Lower half of a pool robot's dry unit, at 2 m depth (20 kPa). Coordinates: x from the middle, y rearward, z above the floor.

- Lid joint: z 100, opening 196 x 84, corners R10, centred on y −28. A 3 mm cord runs 4.5 outside it. The lid follows your screws and pegs.
- Battery: 131 x 38 x 68, centred on y −49.5. Strap screws at x ±76, seat z 41.
- Drive shafts: y −8, z 56, leaving both sides. From x ±101 outward: bearing ring 23.5 x 7, seal 24 x 7, retaining ring.
- Motor brackets: screws at x ±78.5, y −22.5 and 6.5, seat z 41.
- Chassis floor: z 21, screws from below at x ±90, y −33 and 3. Its ribs and roller housings rise to z 28.4 under the box. At y 3 a pair of ribs locates each foot, 8 mm across.
- Room: x ±134; rear limit y 31; front limit y −77 up to z 70, leaning to −94 at z 96. On that slope, ribs at x ±76 reach back to y −86.6.
- Side floats: foam, y −74 to 28, z 29 to 86, outward from x ±102.5. Each is pressed onto a 30.4 mm boss round the shaft.

All these screws are 3.5 mm. No welding. 60,000 a year.

Nothing may leak, so every choice starts from the water side. The box is moulded in PC-ABS, with 4 mm walls and a 3 mm floor. At 20 kPa the floor, 84 mm across, sees about 8 MPa: 0.5 x 0.02 x 84² / 3².

The flange reaches 15.5 mm out from the opening. Its groove is 2.35 mm deep and squeezes the cord by 22%. Fourteen screws, at most 48 mm apart, lie outside the cord. The holes for feet, brackets and strap all end blind in the floor, so no screw opens a path for water.

On each side a 30.4 mm boss holds bearing and seal. Its bore steps wider toward the outside, so both are pressed in from there and a single slide forms it. The bearing stops on a shoulder at x 101. Four feet, 9 mm long, stand on the chassis. A rib on the floor keeps the battery against the front wall.

The part in CadQuery (millimetres):

```python
"""Motor box."""

import math
import cadquery as cq

DRAFT = 0.7
HULL = 3.0
SIDES = (1, -1)
MOTOR_AT = (-8, 56)
FLOOR = 18
BOX_Y, BOX_W, BOX_L, BOX_R = -28, 196, 84, 10  # inside, at the flange
BOX_FLOOR = 30
BOX_RIM = 100
BOSS_TOP = 41
BOX_WALL = 4
GROOVE_OUT = 4.5
GROOVE_DEEP = 2.35
RIM_SCREWS = [(s * x, BOX_Y + y) for s in SIDES for x, y in ((21, 53), (63, 53), (103, 47), (109, 0), (103, -47), (63, -53), (21, -53))]
RIM_PEGS = [(84, BOX_Y + 53), (-42, BOX_Y - 53)]
FEET, FOOT_D = [(s * 90, y) for s in SIDES for y in (-33, 3)], 8
MOTOR_X = 67
BEARING_X = 101
BOSS_D = 30.4
BRACKET_SCREWS = [(s * (MOTOR_X + 11.5), MOTOR_AT[0] + k * 14.5) for s in SIDES for k in SIDES]
BEARING_W = 7
RING_SEAT = 23.5
DRIVE_SEAL = (8, 24, 7)
BATTERY, BATTERY_Y = (131, 38, 68), -49.5
STRAP_SCREW = 76


def tan(degrees):
    return math.tan(math.radians(degrees))


def box_plan(offset=0.0):
    """The inside of the box at the flange, moved outward by offset."""
    return cq.Sketch().rect(BOX_W + 2 * offset, BOX_L + 2 * offset).vertices().fillet(BOX_R + offset)


def prism(z0, z1, offset=0.0):
    """The box plan at z0, drawn to z1 and narrowing by the draft."""
    start = box_plan(offset).moved(cq.Location(cq.Vector(0, BOX_Y, z0)))
    end = box_plan(offset - abs(z1 - z0) * tan(DRAFT)).moved(cq.Location(cq.Vector(0, BOX_Y, z1)))
    return cq.Workplane("XY").placeSketch(start, end).loft(ruled=True)


def cones(d, z0, z1, points, draft=DRAFT, plane="XY"):
    """Bosses or holes, d across at z0 and narrowing toward z1 by the draft."""
    h = abs(z1 - z0)
    cone = cq.Solid.makeCone(d / 2, d / 2 - h * tan(draft), h, cq.Vector(0, 0, z0), cq.Vector(0, 0, z1 - z0))
    return cq.Workplane(plane).pushPoints(points).eachpoint(lambda loc: cone.moved(loc), useLocalCoordinates=True)


PILOT = {2.9: 2.3, 3.5: 2.75, 4.2: 3.3}  # for thread-forming screws


def pilots(screw, mouth, end, points):
    """The cored holes in screw bosses."""
    return cones(PILOT[screw] + 0.1, mouth, end, points, 0.55)


def strap_bosses():
    return [(s * STRAP_SCREW, BATTERY_Y) for s in SIDES]


def shaft_seat():
    """For a 608 bearing in its tolerance ring, a shaft seal and the ring that retains it, stepped outward."""
    r, mouth = DRIVE_SEAL[1] / 2, BEARING_W + DRIVE_SEAL[2] + 2
    steps = [
        (-5, 0),
        (-5, 9),
        (0, 9),
        (0, RING_SEAT / 2),
        (BEARING_W, RING_SEAT / 2),
        (BEARING_W, r),
        (mouth - 0.6, r),
        (mouth + 0.4, r + 0.6),
        (mouth + 0.4, 0),
    ]
    return (
        cq.Workplane("XY", origin=(BEARING_X, *MOTOR_AT))
        .polyline(steps)
        .close()
        .revolve(360, (0, 0, 0), (1, 0, 0))
    )


def make_motor_box():
    floor, under = BOX_FLOOR + HULL, BOX_RIM - 4.4
    bearing_boss = cones(BOSS_D, BOX_W / 2 + 1, BEARING_X + 16, [MOTOR_AT], plane="YZ")
    seat = shaft_seat()
    rim = cq.Workplane("XY", origin=(0, BOX_Y, BOX_RIM))
    groove = (
        rim.placeSketch(box_plan(GROOVE_OUT + 1.9))
        .extrude(-GROOVE_DEEP)
        .cut(rim.placeSketch(box_plan(GROOVE_OUT - 1.9)).extrude(-3))
    )
    # keeps the battery against the front wall
    rib = (
        cq.Workplane("XY", origin=(0, BATTERY_Y + BATTERY[1] / 2 + 1, floor - 1))
        .rect(120, 1.8)
        .extrude(9, taper=DRAFT)
    )
    return (
        prism(BOX_RIM, BOX_FLOOR, BOX_WALL)
        .union(prism(BOX_RIM, under, 15.5))
        .union(cones(7, under + 1, under - 8.5, RIM_SCREWS))
        .union(bearing_boss)
        .union(bearing_boss.mirror("YZ"))
        .union(cones(FOOT_D, BOX_FLOOR, FLOOR + HULL, FEET))
        .cut(prism(BOX_RIM, floor))
        .cut(groove)
        .union(cones(7, floor - 1, BOSS_TOP, BRACKET_SCREWS + strap_bosses()))
        .union(rib)
        .cut(seat)
        .cut(seat.mirror("YZ"))
        .cut(pilots(3.5, BOSS_TOP, floor - 1, BRACKET_SCREWS + strap_bosses()))
        .cut(pilots(3.5, FLOOR + HULL, floor - 1.5, FEET))
        .cut(pilots(3.5, BOX_RIM, under - 8.5, RIM_SCREWS))
        .cut(cones(3.25, BOX_RIM, under, RIM_PEGS))
    )


result = make_motor_box()
```
